Above a table's drawer runs a thin rail that closes the opening and takes the lock's bolt. Measure from the middle of its lower front edge: x along the front, y back, z up.

The front legs' inner faces are at x = ±171, and the legs are 33 mm deep. Their heads are cut back 8 mm from the front, out to their outer faces at x = ±204, for this rail to lap over. A band is glued on top at z = 8, 17 mm deep between the legs. The drawer's upper edge passes at z = −1.

The bolt is 14 x 4 mm, centred at x = 0, y = 23, and rises to z = 6. Allow a 100 N tug on the locked drawer. The front edge is on show. We need 40 a year.

The rail is a flat mahogany board, 8 mm thick, routed to outline in one setting. Between the legs it is the full 33 mm deep; at the ends only the front 8 mm runs on, lapping over the leg heads for glue.

A router leaves a round in the inner corner behind each lap, while the leg's corner there is sharp. A 5 mm relief at each corner lets the rail close on both faces.

The bolt gets a slot 22 x 6 mm, cut right through. Its straight part is 16 mm long, so the 14 mm bolt clears the round ends and has 1 mm front and back. A 100 N tug bears on 14 x 6 mm of the slot's wall, about 1.2 MPa, with 20 mm of wood in front of it. That needs no metal strike plate.

CAD program (FreeCAD, mm):

```python
"""Upper rail."""

import FreeCAD as App
import Part
from FreeCAD import Vector

FRAME_W = 408
LEG = 33
SPAN_X = FRAME_W - 2 * LEG
UPPER_RAIL_H = 8
LAP = 8
RELIEF_D = 5
FRONT_T = 19
LOCK_T = 8
STRIKE_L = 22
STRIKE_W = 6

right_relief = Part.Arc(
    Vector(SPAN_X / 2, LAP, 0),
    Vector(SPAN_X / 2 - RELIEF_D / 2, LAP + RELIEF_D / 2, 0),
    Vector(SPAN_X / 2, LAP + RELIEF_D, 0),
).toShape()
left_relief = Part.Arc(
    Vector(-SPAN_X / 2, LAP + RELIEF_D, 0),
    Vector(-SPAN_X / 2 + RELIEF_D / 2, LAP + RELIEF_D / 2, 0),
    Vector(-SPAN_X / 2, LAP, 0),
).toShape()
lap_edges = Part.makePolygon([
    Vector(-SPAN_X / 2, LAP, 0),
    Vector(-FRAME_W / 2, LAP, 0),
    Vector(-FRAME_W / 2, 0, 0),
    Vector(FRAME_W / 2, 0, 0),
    Vector(FRAME_W / 2, LAP, 0),
    Vector(SPAN_X / 2, LAP, 0),
]).Edges
span_edges = Part.makePolygon([
    Vector(SPAN_X / 2, LAP + RELIEF_D, 0),
    Vector(SPAN_X / 2, LEG, 0),
    Vector(-SPAN_X / 2, LEG, 0),
    Vector(-SPAN_X / 2, LAP + RELIEF_D, 0),
]).Edges
profile = Part.Wire(lap_edges + [right_relief] + span_edges + [left_relief])
rail = Part.Face(profile).extrude(Vector(0, 0, UPPER_RAIL_H))

# takes the lock's bolt
y = FRONT_T + LOCK_T / 2
r = STRIKE_W / 2
x = STRIKE_L / 2 - r
slot = Part.Wire([
    Part.LineSegment(Vector(-x, y - r, 0), Vector(x, y - r, 0)).toShape(),
    Part.Arc(Vector(x, y - r, 0), Vector(x + r, y, 0), Vector(x, y + r, 0)).toShape(),
    Part.LineSegment(Vector(x, y + r, 0), Vector(-x, y + r, 0)).toShape(),
    Part.Arc(Vector(-x, y + r, 0), Vector(-x - r, y, 0), Vector(-x, y - r, 0)).toShape(),
])
strike = Part.Face(slot).extrude(Vector(0, 0, UPPER_RAIL_H))

result = rail.cut(strike)
Part.show(result)
```
